In a drone's motor this shaft joins the turning aluminium bell to two bearings of 12 mm bore. Measured upward from the lower bearing's underside, the bearings lie at 0 to 6 and 22.3 to 28.3 mm and must slide on for their spring preload; the bell's 12 H6 bore runs from 29.1 to 37.8, with a 0.7 mm chamfer at its top, must stay tight at 80 °C, and above it the propeller hub has a centring recess 16 mm wide and 2.5 deep. The rotor lifts with 157 N and tilts the shaft with an estimated 6.5 N m at up to 4,440 rpm; a standard 9 mm E-clip (DIN 6799) fits under the lower bearing, with 7 mm of room below the clip, and 9,000 shafts are needed a year.

Two fits on one nominal diameter decide this piece. The journal is ground to 11.99 mm, so the bearings slide and the shaft passes the bell's bore freely. Only the last 8.7 mm under the head is ground to 12.04, which holds the bell tight although aluminium grows more when hot. A 0.2 mm taper leads it in.

The head, 15.94 mm wide and 2 thick, bears on the bell's top, so lift pulls against a shoulder and not against the press fit; it also centres the propeller hub. A 0.5 mm fillet relieves its root. The clip's groove passes the lift to the lower bearing.

A 6 mm bore, 38 deep, saves weight. Bending beside the upper bearing is 6,500 / 159 mm³ = 41 MPa, which is low for hardened 420 steel. That steel also resists rain, and it takes turning, hardening and grinding in turn.

The model, in CadQuery:

```python
"""Motor shaft, head up; z = 0 lies 10.2 mm below the lower bearing's underside."""

from math import radians, tan
import cadquery as cq

SHAFT_D = 12
BEARING_W = 6
BEARING_Z = (10.2, 32.5)
JOURNAL_D = SHAFT_D - 0.01
BELL_SEAT_D, SEAT_LEAD_IN = SHAFT_D + 0.04, 0.2  # the journal passes the bell's bore freely; a ground step under the head stays tight in a hot bell
PRELOAD_GAP = 0.8  # a wave spring between bell and upper bearing takes up the stack
BELL_FOOT = BEARING_Z[1] + BEARING_W + PRELOAD_GAP
CLIP_GROOVE_D, CLIP_GROOVE_W, SHAFT_CLIP_T = 9, 1.15, 1.1  # DIN 6799
CLIP_GROOVE_Z = BEARING_Z[0] - SHAFT_CLIP_T
SHAFT_END, SHAFT_HEAD_D, SHAFT_HEAD_T, SHAFT_ROOT = 6.5, 16, 2, 0.5
SHAFT_BORE, SHAFT_BORE_L = 6, 38  # drilled from below, for lightness
BELL_TOP = 48
GLUE_GAP = 0.06


def slope(angle):
    return tan(radians(angle))


r, seat, groove, head = JOURNAL_D / 2, BELL_SEAT_D / 2, CLIP_GROOVE_D / 2, (SHAFT_HEAD_D - GLUE_GAP) / 2
top, bore, floor = BELL_TOP + SHAFT_HEAD_T, SHAFT_BORE / 2, SHAFT_END + SHAFT_BORE_L
shaft = (
    cq.Workplane("XZ")
    .moveTo(0, floor + bore * slope(20))
    .lineTo(bore, floor)
    .lineTo(bore, SHAFT_END)
    .lineTo(r - 0.5, SHAFT_END)
    .lineTo(r, SHAFT_END + 0.5)
    .lineTo(r, CLIP_GROOVE_Z)
    .lineTo(groove, CLIP_GROOVE_Z)
    .lineTo(groove, CLIP_GROOVE_Z + CLIP_GROOVE_W)
    .lineTo(r, CLIP_GROOVE_Z + CLIP_GROOVE_W)
    .lineTo(r, BELL_FOOT - SEAT_LEAD_IN)
    .lineTo(seat, BELL_FOOT)
    .lineTo(seat, BELL_TOP - SHAFT_ROOT)
    .tangentArcPoint((SHAFT_ROOT, SHAFT_ROOT), relative=True)
    .lineTo(head, BELL_TOP)
    .lineTo(head, top)
    .lineTo(0, top)
    .close()
    .revolve(360, (0, 0, 0), (0, 1, 0))
)

result = shaft
```
